Task: a bracket that holds a satellite antenna's mast out beside a drone's belly. The datum is the mast's axis, in plan; the frame lies toward -y.

Interfaces
- Frame: three spacers, 9 mm across where they meet the bracket, with M4 screws from below at (37, -100), (37, -78) and (77, -78).
- Mast foot, on top: three M3 screws from above at (-30, -21), (30, -21) and (0, 17), and a round pilot on the axis, tapering from 11.7 mm at the foot to 11.4 mm, that also passes the antenna's lead.
- A leg's rubber seal, 41 mm wide in x and 54 mm long in y with round ends, is centred at (67, -113). Keep off it.

Load and surroundings
- About 60 g of antenna and cover sit 145 mm above the bracket.
- Rotors turn at up to 73 turns a second; the mast shouldn't resonate with them.
- It is outdoors, in spray.

The same part must serve the left and right sides. Total: 600 a year.

All the interfaces lie in one plane, so a flat plate is enough. Turned over, it also fits the other side, and one laser-cut blank serves both.

Vibration sets the thickness. A plate's bending stiffness grows with its cube, so 6.35 mm is eight times as stiff as half of that. It also gives the M3 screws a full depth of thread without nuts. The rotors pass through every speed up to 73 turns a second, so the complete mast's lowest resonance must lie well above 73 Hz; this must be shown by a tap test.

The outline keeps at least 6.5 mm from the centre of each of the six screws. It is broad under the mast's foot and runs to the three frame screws, which spread the mast's rocking over a triangle. A notch between the screws at (37, -100) and (77, -78) goes round the leg's seal.

A 12 mm hole centres the foot's pilot. The 5052-H32 sheet is tumbled to break its edges, then powder-coated against spray, with the threads masked.

The part in build123d (millimetres):

```python
"""Outrigger."""

from build123d import *

CLEAR = {3: 3.4, 4: 4.5, 5: 5.5, 6: 6.6}
MAST_SPACERS = [(-90, 138), (-90, 160), (-50, 160)]
DOME_X = -127
DOME_Y = 238
EARS, EAR_R = [(-30, -21), (30, -21)], 6.5
FOOT_SCREWS = [*EARS, (0, 17)]  # the third lies under the antenna's cover
FOOT_PILOT = 12
OUTRIGGER_T = 6.35
OUTRIGGER_ROOTS = [(x - DOME_X, y - DOME_Y) for x, y in MAST_SPACERS]

with BuildPart() as arm:
    with BuildSketch():
        (x0, y0), (x1, y1), last = OUTRIGGER_ROOTS
        Polygon(EARS[0], (x0, y0), (x1 + 2 * EAR_R, y1), last, *FOOT_SCREWS[1:], align=None)  # notched round the leg's seal
        offset(amount=EAR_R)
        Circle(FOOT_PILOT / 2, mode=Mode.SUBTRACT)
        with Locations(*FOOT_SCREWS):
            Circle(1.5, mode=Mode.SUBTRACT)
        with Locations(*OUTRIGGER_ROOTS):
            Circle(CLEAR[4] / 2, mode=Mode.SUBTRACT)
    extrude(amount=OUTRIGGER_T)

result = arm.part
```
